A steel strap, 40 mm wide, passes down each side of a pair of batteries in a vehicle, with a nominal gap of 3 mm that the scatter in battery widths changes by up to 0.8 mm. This part fills the gap so that the batteries neither rattle nor chafe on the steel. Only the battery's lid, the top 24 mm, comes that close; below it the case steps back 1.5 mm. It is fixed to the strap before the strap is lowered over the batteries, and sees damp, vibration and -20 to 60 °C. 120 a year.

The filler has to touch at 3.8 mm and still give way at 2.2, so it must be soft and thicker than the widest gap. Closed-cell foam of 4 mm does both: it is squeezed by a quarter at the nominal gap and by less than half at the smallest. It takes up no water.

The piece is a plain rectangle, 38 by 20. The 38 stays 1 mm inside each edge of the strap, so nothing sticks out to catch when the strap goes down. The 20 fits on the lid's 24 mm band, where the battery is at its full width. It is cut by laser from sheet and glued on.

The model, in CadQuery:

```python
"""Side packer."""

import cadquery as cq

STRAP_W = 40
SIDE_PACKER_T = 4

# takes up the scatter in a battery's width
packer = cq.Workplane("XY").box(STRAP_W - 2, 20, SIDE_PACKER_T, centered=(True, True, False))

result = packer
```
